- The deeper half of a small gearbox that also holds its motor. One design serves both sides of a robot, so the output may leave through either half.
- Origin: output axis in the seam with the cover; x to the tail, y up, z into this half.
- Motor: axis along x at y = 10.2, z = 0; front face at x = -26.6; 20.1 mm across, 15.1 over flats in z, 25 long. Front boss 6.1 mm; rear boss 10 x 2.3 mm with a shaft end through it.
- Gear pins, 1.5 mm, at (-15.2, 10.2) and (-6.2, 7.2), reaching z = 10.2. Gears on them end at z = 8.05; the largest is 15.7 mm across.
- Output gear, 15.7 mm across, top at z = 4.3; it must not drift inward. Output shaft 2.5 mm, 2.55 over knurls; up to 25 N on a bearing with the motor stalled.
- Hull post top at x = -31.5, y = 2.7, z = 12.7, for a 2.2 mm screw from above.
- Battery bay roof at y = -2.4, ahead of x = -10.8.
- 200,000 a year.

Motor, pins and shaft all have to sit true to each other, so one ABS moulding locates them all. Its walls are 1.2 mm and follow the gears as three round chambers, with 0.3 mm round the spur gears, and a fitted room for the motor. The motor's bosses sit in round seats at both ends.

The pins end in blind seats of 1.52 mm, so the cover shuts them in and nothing else is needed to keep them. The shaft runs in a boss that makes the bearing 5.4 mm long. Its bore narrows outward to 2.58 mm, which still passes the 2.55 mm knurls.

A 2.4 mm post reaches down from the floor to 0.15 mm above the output gear and stops it drifting. Three lugs take 1.7 mm screws; 3.2 mm spigots on them locate the cover. The foot is 1.5 mm thick and rests on the hull's post.

The part in CadQuery (millimetres):

```python
"""Gear case."""

from math import acos, atan2, cos, degrees, dist, radians, sin, tan
import cadquery as cq

DRAFT, BLEND = 0.6, 0.5
SCREW_CLEAR = 2.4
SMALL_PILOT = 1.3
SEAM = 2.6
CASE_WALL = 1.2
CASE_DEEP = 9.4
CASE_BLEND = 0.8
MOTOR_X, MOTOR_Y = -26.6, 10.2  # front face and axis
MOTOR_D = 20.1
MOTOR_FLATS = 15.1
MOTOR_L = 25
MOTOR_BOSS = 6.1
MOTOR_SHAFT = 2
REAR_BOSS = 10
REAR_BOSS_H = 2.3
MOTOR_GAP = 0.1
SEAT_X = MOTOR_X - MOTOR_L - REAR_BOSS_H - 0.3  # floor of the rear boss's seat
LUGS = [((-22.9, 18.5), CASE_DEEP), ((6.5, 8.3), 6.8), ((-22, 1.6), CASE_DEEP)]  # place, length on the case
LUG_D = 4.4
SPIGOT_D = 3.2
SPIGOT_H = 0.8
FOOT_Y, FOOT_T, FOOT_W, FOOT_OFF, FEET_X = 2.7, 1.5, 6.2, 10.1, {-1: -31.5, 1: -7.2}  # the posts' pilots end above the bay's roof
SHAFT_BOSS_D, SHAFT_BOSS_L = 4.8, 4.2
MODULE = 0.5
GEAR_GAP = 0.3
PINION_TEETH = 8
WHEEL_TEETH = 30
WHEEL_FORM = (-0.35, 1.05, 1.15)
CROWN_ROOM_R = 7.8
STAGE_Z = [(5.3, 7.75), (0.3, 4.3)]  # the wide output teeth take 13 N at stall
GEAR_PLAY = 0.15  # at each end
GEAR_TOP = CASE_DEEP - CASE_WALL - GEAR_PLAY
PIN_D = 1.5
PIN_L = 12
PIN_Z = -1.8
PIN_SEAT_D = PIN_D + 0.02
SHAFT_D = 2.5
SHAFT_PLAY = 0.08
CENTRES = MODULE * (PINION_TEETH + WHEEL_TEETH) / 2
WHEEL_TIP_R = MODULE * (WHEEL_TEETH / 2 + sum(WHEEL_FORM[:2]))
CROWN_AT = (-15.2, MOTOR_Y)
MIDDLE_WAY = degrees(atan2(CROWN_AT[1], CROWN_AT[0]) - acos(dist(CROWN_AT, (0, 0)) / 2 / CENTRES))
MIDDLE_AT = (CENTRES * cos(radians(MIDDLE_WAY)), CENTRES * sin(radians(MIDDLE_WAY)))
CHAMBERS = [(CROWN_AT, CROWN_ROOM_R), (MIDDLE_AT, WHEEL_TIP_R + GEAR_GAP), ((0, 0), WHEEL_TIP_R + GEAR_GAP)]
UP, DOWN = (0, 0, 1), (0, 0, -1)


def lean(length, draft=DRAFT):
    return length * tan(radians(draft))


def polar(r, angle, about=(0, 0)):
    return about[0] + r * cos(radians(angle)), about[1] + r * sin(radians(angle))


def peg(at, way, d, length, draft=DRAFT):
    """A round boss or cored hole that narrows along its way."""
    if draft:
        solid = cq.Solid.makeCone(d / 2, d / 2 - lean(length, draft), length, cq.Vector(*at), cq.Vector(*way))
    else:
        solid = cq.Solid.makeCylinder(d / 2, length, cq.Vector(*at), cq.Vector(*way))
    return cq.Workplane(obj=solid)


def lead_in(at, way, d, size=0.3):
    """The chamfer at the mouth of a hole."""
    return peg(at, way, d + 2 * size, size + 0.2, 45)


def pad(xs, ys, z0, z1, draft=DRAFT):
    """A rectangular rib or pocket that narrows from z0 to z1."""
    width, height = abs(xs[1] - xs[0]), abs(ys[1] - ys[0])
    less = 2 * lean(abs(z1 - z0), draft)
    return (
        cq.Workplane("XY", origin=(sum(xs) / 2, sum(ys) / 2, z0))
        .rect(width, height)
        .workplane(offset=z1 - z0)
        .rect(width - less, height - less)
        .loft(ruled=True)
    )


def around(middle, size):
    return middle - size / 2, middle + size / 2


FAR = 120


def case_body(way, deep, grow):
    """Gear chambers and motor room of one half, grown by a wall for its outside, where the edges are blended."""
    chambers, outside = [], grow == CASE_WALL
    for at, r in CHAMBERS:
        chamber = peg((*at, 0), (0, 0, way), 2 * (r + grow + 0.1), deep - CASE_WALL + grow)
        if at == CROWN_AT:
            chamber = chamber.union(
                pad((MOTOR_X + MOTOR_GAP + CASE_WALL - grow, at[0]), around(MOTOR_Y, 2 * (7.1 + grow)), 0, way * (deep - CASE_WALL + grow))
            )
        if outside:
            chamber = chamber.faces(">Z" if way > 0 else "<Z").edges().fillet(CASE_BLEND)
        chambers.append(chamber.val())
    room = pad(
        (MOTOR_X - MOTOR_L - 0.15 - grow, MOTOR_X + MOTOR_GAP + grow),
        around(MOTOR_Y, 2 * MOTOR_D),
        0,
        way * (MOTOR_FLATS / 2 + MOTOR_GAP + grow),
    ).intersect(peg((-FAR, MOTOR_Y, 0), (1, 0, 0), MOTOR_D + MOTOR_GAP + 2 * grow, FAR, 0))
    if outside:
        room = room.edges().filter(lambda e: abs(e.Center().z) > 0.1).fillet(BLEND)
    return cq.Workplane().newObject([*chambers, room.val()])


def case_shell(way, deep):
    """What case and cover share: the shell, a shaft boss, a foot, and the round seat of the motor's rear boss."""
    foot_x, foot_z = FEET_X[-way], SEAM + way * FOOT_OFF
    bearing = CASE_WALL + SHAFT_BOSS_L
    bore = SHAFT_D + SHAFT_PLAY + 2 * lean(bearing)
    seat = pad((SEAT_X - CASE_WALL, MOTOR_X - MOTOR_L), around(MOTOR_Y, MOTOR_D), 0, way * MOTOR_D / 2).intersect(
        peg((-FAR, MOTOR_Y, 0), (1, 0, 0), REAR_BOSS + 2 * MOTOR_GAP + 2 * CASE_WALL, FAR, 0)
    )
    return (
        cq.Workplane()
        .union(case_body(way, deep, CASE_WALL))
        .union(seat)
        .union(peg((0, 0, way * deep), (0, 0, way), SHAFT_BOSS_D, SHAFT_BOSS_L))
        .union(pad(around(foot_x, FOOT_W), (FOOT_Y - 0.07, FOOT_Y + FOOT_T + 0.07), foot_z - way * 7, foot_z + way * FOOT_W / 2, 0.5))
        .cut(peg((foot_x, 0, foot_z), (0, 1, 0), SCREW_CLEAR, FOOT_Y + FOOT_T + 1, 0))
        .cut(case_body(way, deep, 0))
        .cut(peg((MOTOR_X - 1, MOTOR_Y, 0), (1, 0, 0), MOTOR_BOSS + MOTOR_GAP, 3, 0))
        .cut(peg((SEAT_X, MOTOR_Y, 0), (1, 0, 0), REAR_BOSS + 2 * MOTOR_GAP, REAR_BOSS_H + 1, 0))
        .cut(peg((SEAT_X, MOTOR_Y, 0), (-1, 0, 0), MOTOR_SHAFT + 1, 2 * CASE_WALL, 0))
        .cut(peg((0, 0, way * (deep - CASE_WALL)), (0, 0, way), bore, bearing))
        .cut(lead_in((0, 0, way * (deep - CASE_WALL)), (0, 0, way), bore))
    )


case = case_shell(1, CASE_DEEP)
for at, length in LUGS:
    case = (
        case.union(peg((*at, 0), UP, LUG_D, length))
        .union(peg((*at, 0), DOWN, SPIGOT_D, SPIGOT_H, 5))  # locates the cover
        .cut(peg((*at, -SPIGOT_H), UP, SMALL_PILOT + 0.05, length - CASE_WALL + SPIGOT_H))
    )
for at in (CROWN_AT, MIDDLE_AT):
    case = (
        case.union(peg((*at, CASE_DEEP), UP, 4, 2.2))
        .cut(peg((*at, PIN_Z + PIN_L), DOWN, PIN_SEAT_D, 3, 0))
        .cut(lead_in((*at, CASE_DEEP - CASE_WALL), UP, PIN_SEAT_D, 0.2))
    )
# A post keeps the output gear against the cover
case = case.union(peg((*polar(-3.6, MIDDLE_WAY), CASE_DEEP - CASE_WALL), DOWN, 2.4, GEAR_TOP - STAGE_Z[1][1]))

result = case
```
